The inner side plate of a robot's right shin stands on the ends of three cross webs and holds one ankle bearing. Positions are (rearward, up) from the ankle axis, in mm. The bearing is a 6804, floating by 0.5 mm each way under a cap with three M3 screws on a 50 mm circle, and bears 850 N. The front web has M4 threads at (-52, 177.5), (-52, 133.5) and (-52, 89.5) and a 4 mm dowel at (-52, 164); the rear one has threads at (44, 112.5) and (44, 85.5) and a dowel at (44, 99). A knee web brings 80 N m through 6 mm fitted screws at (-41, 176) and (-20, 176). Two circuit boards, 66 × 36 mm and upright, at (-24, 114) and (19, 87), must come out sideways on trays of 84 × 39 × 4 mm, screwed 76 mm apart. An encoder lead enters above the bearing. A cover lies 13.5 mm outside the webs' ends. Ten are built a year.

Two large openings for the boards and a stiff path from knee to ankle have to share one plate. I mill it from 7075-T6, 10 mm thick, which also houses the 7 mm bearing with its float and a 1 mm lip.

A pocket takes away the outer 5 mm over the middle. The trays lie in it, 1 mm below the plate's face, on M3 threads in its floor. Two windows of 68 × 38 mm let the boards through, with a 5 mm bar between them.

Full thickness remains along the front and rear edges, about 98 mm apart. The knee's 80 N m put 80 / 0.098 = 820 N into each. At a counterbore about 80 mm² are left, so the stress is 10 MPa. The knee's fitted screws load the plate most: 21 mm apart, they press with 80 / 0.021 = 3,800 N each on 6 × 5.3 mm under their heads' counterbores. That is 120 MPa, about a quarter of the alloy's yield strength.

The heads of the webs' screws are sunk, to stay clear of the cover. The dowel holes are a push fit, so that this bearing lines up with the gear in the opposite plate. The lead's 9 mm hole lies in the pocket's floor, 42 mm above the axis.

The part in CadQuery (millimetres):

```python
"""Shin inner plate right. The origin is on the knee axis, 260 mm above the ankle's; y points rearward and z up."""

import math
import cadquery as cq

SHIN = 260
M3 = 3
M4_CLEAR = 4.5
M4_SINK = 7.8
LEAD = 0.5   # lead-in chamfer of seats, spigots and shafts
FITTED_D = 6
FITTED_SINK = 4.7
DOWEL_PLAY = 0.02
PLATE = 10
BEARING_D = 32
BEARING_LIP = 1.5
BEARING_FLOAT = 0.5
CAP_PCD = 50
CAP_SCREWS = 3
LEAD_OFF = 42
LEAD_HOLE = 9
DRIVER_L = 66
DRIVER_W = 36
TRAY_PITCH = 76
PLATE_X = 78  # inner faces of the side plates
WEB_FRONT = -52
WEB_REAR = 44
WEB_CORNER = 4.5
WEB_DOWEL = 18
WEB_DOWEL_D = 4
SHIN_WEBS = [("Middle web", WEB_FRONT, -78, 97), ("Short web", WEB_REAR, -143, 36)]
KNEE_WEB_Z = -78
KNEE_WEB_T = 12
KNEE_WEB_SCREWS = (-41, -20)
SHIN_DRIVERS = [(-24, -146), (19, -173)]
SHIN_PLATE = [(-50, -80, 8), (-40, -180, 18), (0, -SHIN, 40), (40, -180, 14), (44, -151, 12), (-20, -82, 10)]
SHIN_POCKET = [(-44, -96), (0, -96), (39, -136), (39, -228), (-38, -228), (-44, -196)]


def ring_of(pcd, count, start=0):
    return [(pcd / 2 * math.cos(a), pcd / 2 * math.sin(a)) for a in (math.radians(start + 360 * k / count) for k in range(count))]


def band(workplane, circles):
    """The outline of a band drawn anticlockwise round circles (x, y, radius)."""
    normals = []
    for (ax, ay, ra), (bx, by, rb) in zip(circles, circles[1:] + circles[:1]):
        normals.append(math.atan2(by - ay, bx - ax) - math.acos((ra - rb) / math.hypot(bx - ax, by - ay)))
    for k, ((x, y, r), leave) in enumerate(zip(circles, normals)):
        sweep = (leave - normals[k - 1]) % math.tau
        start, middle, end = [(x + r * math.cos(a), y + r * math.sin(a)) for a in (leave - sweep, leave - sweep / 2, leave)]
        workplane = workplane.lineTo(*start) if k else workplane.moveTo(*start)
        workplane = workplane.threePointArc(middle, end)
    return workplane.close()


def web_screws(webs):
    return [(y, top - drop) for _, y, top, height in webs for drop in (WEB_CORNER, height - WEB_CORNER) + (height / 2,) * (height > 60)]


def outer_face():
    """The outer face of the plate, drawn on in (y, z)."""
    return cq.Workplane("YZ", origin=(PLATE_X + PLATE, 0, 0))


KNEE_WEB_POINTS = [(y, KNEE_WEB_Z - KNEE_WEB_T / 2) for y in KNEE_WEB_SCREWS]

pocket = outer_face().polyline(SHIN_POCKET).close().extrude(-PLATE / 2).edges("|X").fillet(5.5)

driver_windows = (
    outer_face()
    .pushPoints(SHIN_DRIVERS)
    .rect(DRIVER_W + 2, DRIVER_L + 2)
    .extrude(-PLATE)
    .edges("|X")
    .fillet(3.5)
)

plate = band(outer_face(), SHIN_PLATE).extrude(-PLATE).cut(pocket)

# Webs
plate = (
    plate
    .pushPoints(web_screws(SHIN_WEBS))
    .cboreHole(M4_CLEAR, M4_SINK, 4.4)
    .pushPoints([(y, top - WEB_DOWEL) for _, y, top, _ in SHIN_WEBS])
    .hole(WEB_DOWEL_D + DOWEL_PLAY)
    .pushPoints(KNEE_WEB_POINTS)
    .cboreHole(FITTED_D, 11, FITTED_SINK)
)

# The outer ring floats between a lip and the cap's spigot: the reducer's own bearing locates the joint.
plate = (
    plate
    .pushPoints([(0, -SHIN)])
    .cboreHole(BEARING_D - 3, BEARING_D, PLATE - BEARING_LIP + BEARING_FLOAT)
    .edges(cq.selectors.NearestToPointSelector((PLATE_X + PLATE, 0, -SHIN)))
    .chamfer(LEAD)
    .pushPoints([(y, z - SHIN) for y, z in ring_of(CAP_PCD, CAP_SCREWS, -90)])
    .hole(M3)
)

# Where the lead of the encoder enters the link, in the floor of the pocket
plate = plate.pushPoints([(0, LEAD_OFF - SHIN)]).hole(LEAD_HOLE)

# Drivers
plate = (
    plate
    .cut(driver_windows)
    .pushPoints([(y, z + side * TRAY_PITCH / 2) for y, z in SHIN_DRIVERS for side in (-1, 1)])
    .hole(M3)
)

result = plate
```
